This part holds the quartz pane in the door of a vacuum furnace. Datum: the centre of the window, on the outer face of its steel seat; z points outward.

- Seat: 156 x 440 mm, with M6 threads at x ±68, y ±55 and ±165, and at x ±38, y ±212.
- Pane: 112 x 406 mm, its outer face at z −0.5.
- Seal: a 4 mm rubber cord between pane and your part. On the pane's inner side an equal cord runs round 101 x 395 mm with 10 mm corners.
- View to keep clear: 90 x 384 mm.

Vacuum pulls the pane inward; argon can press it outward with 20 kPa. The pane must touch no metal and must not be bent by the screws. Room air outside, 20 a year.

Argon pushes the pane out with about 108 x 402 x 0.02 = 870 N. The squeezed cord pushes harder: at roughly 5 N/mm over 975 mm it adds 4900 N. Together that is 6 N/mm, or 480 N for each of the twelve screws on average. A screw in the long sides holds 110 mm of it, 660 N, and at most 2.8 times as much, 1850 N, where the frame levers on its outer edge; an M6 holds several times that. Between screws 110 mm apart, 6 N/mm bends the 33 mm wide rim with 6 x 110² / 8 = 9100 N mm, which is under 30 MPa, and 304 yields at about 210. A flat plate of 8 mm is ample. I cut it by laser from 304, drill it, and mill only the groove.

The outline follows the seat, 156 x 440 mm, and the opening is the clear view with 6 mm corners. The frame is screwed down metal to metal, so the squeeze doesn't depend on how hard the screws are tightened.

The groove is 5.4 mm wide and 2.5 mm deep. With the pane 0.5 mm below the frame, the cord has 3 mm of height and is squeezed by 25%. It follows the same line as the inner cord, so the two press opposite each other and put no bending into the quartz. The 0.5 mm gap keeps the pane off the steel.

The part in CadQuery (millimetres):

```python
"""Window frame. Its cord lies opposite the seat's, so the screws put no bending into the pane."""

import cadquery as cq


def grid(us, vs):
    return [(u, v) for u in us for v in vs]


def about(middle, half):
    return middle - half, middle + half


CLEAR = {4: 4.5, 5: 5.5, 6: 6.6, 8: 9, 10: 11, 12: 13.5, 16: 17.5}
CORD = 4
GROOVE_W = 5.4
GROOVE_DEEP = 3
WINDOW_W = 156
WINDOW_H = 440
WINDOW_CLEAR = (90, 384)
WINDOW_FRAME_T = 8
PANE_GAP = 0.5
WINDOW_CORD_PATH = (101, 395, 10)
PANE_GROOVE_DEEP = GROOVE_DEEP - PANE_GAP
WINDOW_CLEAR_R = 6
WINDOW_SCREWS = grid(about(0, 68), (-165, -55, 55, 165)) + grid(about(0, 38), about(0, 212))


def slab(size, thickness, r):
    """A plate standing on the XY plane, its upright edges rounded by r."""
    return cq.Workplane("XY").box(*size, thickness, centered=(True, True, False)).edges("|Z").fillet(r)


def cord_groove(path, cord, width):
    """Size and corner radius of the outer and the inner wall; the cord is stretched round the inner one."""
    w, h, r = path
    return [((w + 2 * out, h + 2 * out), r + out) for out in (width - cord / 2, -cord / 2)]


def track(path, cord, width, depth):
    (outer, outer_r), (inner, inner_r) = cord_groove(path, cord, width)
    return slab(outer, depth, outer_r).cut(slab(inner, depth, inner_r))


frame = (
    slab((WINDOW_W, WINDOW_H), WINDOW_FRAME_T, 4)
    .cut(slab(WINDOW_CLEAR, WINDOW_FRAME_T, WINDOW_CLEAR_R))
    .cut(track(WINDOW_CORD_PATH, CORD, GROOVE_W, PANE_GROOVE_DEEP))
    .faces(">Z")
    .workplane(origin=(0, 0, 0))
    .pushPoints(WINDOW_SCREWS)
    .hole(CLEAR[6])
)

result = frame
```
